First gear of a servo's reduction train, carried on the motor's shaft. Heights are from the top of the motor's nose.

- Shaft: 1.0 mm, ending at 2.1 mm, with a knurl 1.09 mm over its crests near the end.
- It drives a 33-tooth wheel of module 0.3, 20° pressure angle and profile shift −0.45, on an axis 6.3 mm away. The wheel's teeth lie from 0.6 to 1.8 mm and are lowered into mesh from above.
- It turns in a chamber 4.1 mm across at the foot and 3.8 mm at the roof, which is at 2.35 mm.
- Motor: 4.8 mN·m at stall, 16,500 rpm, with constant reversals.
- Greased, inside a closed case.
- 10,000 a year.

The axis distance fixes the tooth count: 2 × 6.3 / 0.3 − 33 = 9. Nine plain teeth would be badly undercut, so they are shifted out by 0.45, which matches the wheel. The tips are topped by 0.07 mm to leave a land, and the outside comes to 3.5 mm, clear of the chamber.

Stall puts 4.8 / 1.35 = 3.6 N on a tooth, which brass carries easily. Brass also gives way to the shaft's knurl when it is pressed on; 0.6 mm of metal remains between the 1.0 mm bore and the tooth roots. The blank is drilled and parted from rod, then hobbed.

The pinion is 1.9 mm long and overlaps the wheel at both ends. Its upper tooth ends are chamfered by 0.3 mm so the wheel slides into mesh, and the bore has a lead-in at the foot for the shaft.

CAD program (OpenSCAD, mm):

```openscad
// Motor pinion. It stands on its foot: z = 0 here is 0.2 mm above the top of the motor's nose.

$fn = 96;
eps = 0.01;

LEAD_IN = 0.3;

module_size = 0.3;
teeth = 9;
shift = 0.45;
topping = 0.07;  // taken off the tip diameter, to leave a land on small pinions
backlash = 0.01;  // taken off each tooth's thickness
angle = 20;

pitch_d = module_size * teeth;
tip_d = module_size * (teeth + 2 + 2 * shift) - topping;
root_d = module_size * (teeth - 2.5 + 2 * shift);

BREAK = 0.1;
FLARE = 30;
MOTOR_PINION_W = 1.9;
MOTOR_PINION_BORE = 1.0;

base = pitch_d / 2 * cos(angle);
root = root_d / 2;
tip = tip_d / 2;
foot = root + module_size / 4;
thickness = module_size * (PI / 2 + 2 * shift * tan(angle)) - backlash;
step = 360 / teeth;

function polar(radius, angle) = radius * [cos(angle), sin(angle)];

// Angles in degrees
function involute(radius) =
    let (a = acos(base / radius)) tan(a) * 180 / PI - a;

function half(radius) =
    thickness / pitch_d * 180 / PI + involute(pitch_d / 2) - involute(max(radius, base));

// Points of the arc from a through b to c, without c itself
function arc(a, b, c, n = 10) =
    let (
        u = b - a,
        v = c - a,
        centre = a + [v.y * (u * u) - u.y * (v * v), u.x * (v * v) - v.x * (u * u)] / (2 * cross(u, v)),
        p = a - centre,
        q = c - centre,
        first = atan2(p.y, p.x),
        sweep = atan2(cross(p, q), p * q)
    )
    [for (i = [0 : n - 1]) centre + polar(norm(p), first + sweep * i / n)];

// One tooth and the root after it, with the tooth's middle at angle t
function tooth(t) =
    let (middle = (base + tip) / 2)
    concat(
        [polar(foot, t - half(foot))],
        arc(polar(base, t - half(base)), polar(middle, t - half(middle)), polar(tip, t - half(tip))),
        arc(polar(tip, t - half(tip)), polar(tip, t), polar(tip, t + half(tip)), 4),
        arc(polar(tip, t + half(tip)), polar(middle, t + half(middle)), polar(base, t + half(base))),
        [polar(base, t + half(base))],
        arc(polar(foot, t + half(foot)), polar(root, t + step / 2), polar(foot, t + step - half(foot)), 16)
    );

// Involute teeth with rounded roots, the first on +X.
module tooth_outline() {
    polygon([for (k = [0 : teeth - 1]) each tooth(k * step)]);
}

function mouth_d(d, lead_in = LEAD_IN, angle = FLARE) = d + 2 * lead_in * tan(angle);

// The bore, with a lead-in at its mouth.
module seat(d, floor) {
    rotate_extrude()
        polygon([
            [0, -eps],
            [mouth_d(d) / 2, -eps],
            [mouth_d(d) / 2, 0],
            [d / 2, LEAD_IN],
            [d / 2, floor + eps],
            [0, floor + eps]
        ]);
}

// Chamfers the upper ends of teeth of tip diameter d, so that they slide into mesh.
module end_chamfer(d, top) {
    rotate_extrude()
        polygon([
            [d / 2 - LEAD_IN, top],
            [d / 2 + BREAK, top - LEAD_IN - BREAK],
            [d / 2 + BREAK, top + eps],
            [d / 2 - LEAD_IN, top + eps]
        ]);
}

difference() {
    linear_extrude(MOTOR_PINION_W) tooth_outline();
    end_chamfer(tip_d, MOTOR_PINION_W);
    seat(MOTOR_PINION_BORE, MOTOR_PINION_W);
}
```
